Please design the lid over a motor's position sensor. Fitters take it off in the field to change the sensor, after removing the blower; in service the blower's air and dust sweep over it, and the inside must stay sealed to IP54.

Zero is the rim of the round pot it closes, plus is outward. The pot is 88 mm inside, straight for 8 mm, and 95 mm outside. Four M4 threads lie on a 100 mm circle, on the diagonals. The turning shaft's end stands out to +20, with a 19 mm nut round it, and the sensor's leads come out of a plug that ends at -10.5; they reach nearly 39 mm from the axis there, and bend inward by the time they are level with the rim. Outside, the blower's wall is at +32 and its screw heads reach back to +28; the fan's leads need to pass between.

It carries no load but its own seal. 3,000 a year.

A cup with a flange does this, pressure die-cast in A380 at 2.5 mm wall. The ceiling lies at 21.5 mm, 1.5 mm beyond the shaft's end, and the outside at 24 mm, which leaves 4 mm to the screw heads for the fan's leads. The cup is about 78 mm inside and 79 mm at its mouth, 39.5 mm from the axis, so it just clears the sensor's leads, and the lid ends 3.5 mm short of their plug.

A spigot 7 mm long enters the pot and carries a 2 mm O-ring in a groove 1.5 mm deep, a squeeze of a quarter. Sealing on the bore means the seal doesn't depend on how hard the screws are pulled. Spigot and groove are turned, because a parting line across them would leak.

Four ears take the M4 screws. A greased O-ring holds a lid firmly, so two notches, 1.5 mm deep, are milled under the flange for screwdriver blades. The 10 mm cutter's round end leaves them 9 mm wide at the flange's edge and narrower inward. They stop short of the spigot.

CAD program (build123d, mm):

```python
"""Resolver cover."""

import math
from functools import cache
from build123d import *

DRAFT = 2
DIE_STOCK = 0.7
SPIGOT_L = 8
SPIGOT_PLAY = 0.03
COVER_PLAY = 0.07
GROOVE_W = 3
GROOVE_DEPTH = 1.5
POT_BORE = 88
POT_D = 95
COVER_PCD, COVER_EAR_D, COVER_T, COVER_SPIGOT_L, COVER_H, COVER_BORE, COVER_WALL = 100, 10, 4, 7, 24, 78, 2.5
PRY_W, PRY_DEPTH, PRY_R = 10, 1.5, 44.3  # two notches take the blades that lever the cover off
CLEAR = {3: 3.4, 4: 4.5, 5: 5.5, 6: 6.6}  # ISO 273 medium


def polar(r, angle):
    return r * math.cos(math.radians(angle)), r * math.sin(math.radians(angle))


COVER_POINTS = [polar(COVER_PCD / 2, 45 + 90 * k) for k in range(4)]


def outline(points, plane=Plane.XY):
    """A closed sketch through points; a third number rounds that corner."""
    if sum(a[0] * b[1] - b[0] * a[1] for a, b in zip(points, [*points[1:], points[0]])) < 0:
        points = points[::-1]
    with BuildSketch() as sketch:
        with BuildLine():
            Polyline([p[:2] for p in points], close=True)
        make_face()
        for p in points:
            if len(p) > 2:
                fillet(sketch.vertices().sort_by_distance((p[0], p[1], 0))[0], p[2])
    return plane * sketch.sketch.face()


def half_section(points):
    """The sketch of a round piece: radius and height."""
    return outline(points, Plane.XZ)


def spigot_contour(d, face, way, length=SPIGOT_L, play=SPIGOT_PLAY):
    """From the tip to the shoulder: lead-in, O-ring groove and pilot of a spigot that enters a bore d."""
    r, tip, groove = (d - play) / 2, face + way * length, face + way * (length - 2.5)
    root, other = d / 2 - GROOVE_DEPTH, groove - way * GROOVE_W
    return [(r - 0.6, tip), (r, tip - way), (r, groove), (root, groove), (root, other), (r, other), (r, face)]


COVER_SPIGOT = spigot_contour(POT_BORE, 0, -1, COVER_SPIGOT_L, COVER_PLAY)


@cache
def cover_casting():
    s, r = DIE_STOCK, COVER_BORE / 2
    with BuildPart() as part:
        revolve(half_section([(0, COVER_H), (r + COVER_WALL - 1, COVER_H, 5), (r + COVER_WALL, COVER_T, 1.5), (POT_D / 2 - 0.2, COVER_T), (POT_D / 2, -s),
                              (POT_BORE / 2 + s + 0.3, -s), (POT_BORE / 2 + s, -COVER_SPIGOT_L - s), (r + 0.5, -COVER_SPIGOT_L - s),
                              (r - 1, COVER_H - COVER_WALL, 2.5), (0, COVER_H - COVER_WALL)]), Axis.Z)
        with BuildSketch(Plane.XY.offset(-s)):
            with PolarLocations(COVER_PCD / 2 - 2, 4, 45):
                SlotCenterToCenter(4, COVER_EAR_D)
        extrude(amount=COVER_T + s, taper=DRAFT)
    return part.part


with BuildPart() as part:
    add(cover_casting())
    revolve(half_section([(0, -COVER_SPIGOT_L), *COVER_SPIGOT, (COVER_PCD, 0), (COVER_PCD, -10), (0, -10)]), Axis.Z, mode=Mode.SUBTRACT)
    with Locations(*COVER_POINTS):
        Hole(CLEAR[4] / 2)
    with BuildSketch():
        with PolarLocations(PRY_R + PRY_W, 2, 90):
            SlotOverall(2 * PRY_W, PRY_W)
    extrude(amount=PRY_DEPTH, mode=Mode.SUBTRACT)

result = part.part
```
